Pressed into a car's front hub, this outer ring turns with the wheel at up to 1,500 rpm and runs on 23 tapered rollers. Take heights from its narrow front face.

- Hub seat: the ring is 59.131 mm outside (+0.025/0) and 11.938 mm wide by standard, with 0.025 to 0.075 mm of interference in an iron hub.
- Hub shoulder: against the back face, bored 53 mm, with a 1.3 mm fillet in its corner.
- Rollers: their outer sides lie at 15.5° to the axis, on a cone 49.5 mm in diameter at the back face and wider toward the front. Their straight sides touch from 1.15 to 10.77 mm high.
- Load: 8.65 kN on the worst roller, and 16.3 kN of thrust into the shoulder.
- Service: grease, -40 to 120 °C.
- Quantity: 500,000 a year.

Hub and rollers settle the seat and the taper, which leaves the corners, the steel and the route. Rolling contact under 8.65 kN needs hardened 100Cr6. Seamless tube suits a ring with at most 4.8 mm of wall; it is turned in two set-ups, hardened, then ground on faces, outside and raceway.

The back outer corner has a 1.7 mm radius to clear the hub's 1.3 mm fillet. The flat face then reaches out to 55.7 mm, so 233 mm² bears on the shoulder, at 16,300/233 = 70 MPa.

At the front the wall is only 1.5 mm. Radii of 0.5 mm on both edges still leave a land of about 0.6 mm, not a knife edge that would chip or crack in hardening. The same radius at the back inner edge ends the raceway at 11.3 mm high, beyond the rollers' 10.77 mm, so their whole straight side is carried. One smooth taper, with no rib, lets the ring lift off the rollers.

The model, in CadQuery:

```python
"""Cup. The outer ring, on its front face."""

from math import cos, radians, tan
import cadquery as cq

OUTSIDE = 59.131
WIDTH, WIDTH_OVER = 15.875, 0.2  # back face to back face with the cup seated
CUP_W = 11.938
CUP_ANGLE = 15.5  # the series' contact angle (e = 0.42), on which its loose cups and cones interchange
CUP_BORE = 49.5  # the raceway at the back face
CUP_Z = WIDTH + WIDTH_OVER / 2 - CUP_W  # the seated cup's front face above the cone's back face, in the middle of the width's band
APEX = CUP_Z + CUP_W + CUP_BORE / 2 / tan(radians(CUP_ANGLE))
HUB_RADIUS = 1.7  # clears a hub fillet of 0.05 in
CUP_EDGE = 0.5


def level(angle, z, out=0):
    """Radius and height of the point at z, above the back face of the cone (the inner ring), on a line that leaves
    the raceway's apex at `angle` to the axis, or on a parallel `out` outside it."""
    return (APEX - z) * tan(radians(angle)) + out / cos(radians(angle)), z


throat, mouth = (CUP_BORE / 2, CUP_W), (level(CUP_ANGLE, CUP_Z)[0], 0)
cup = (
    cq.Workplane("XZ")
    .polyline([mouth, (OUTSIDE / 2, 0), (OUTSIDE / 2, CUP_W), throat])
    .close()
    .revolve(360, (0, 0, 0), (0, 1, 0))
    .faces(">Z")
    .edges(cq.selectors.RadiusNthSelector(-1))
    .fillet(HUB_RADIUS)
    .faces(">Z")
    .edges(cq.selectors.RadiusNthSelector(0))
    .fillet(CUP_EDGE)
    .faces("<Z")
    .edges()
    .fillet(CUP_EDGE)
)

result = cup
```
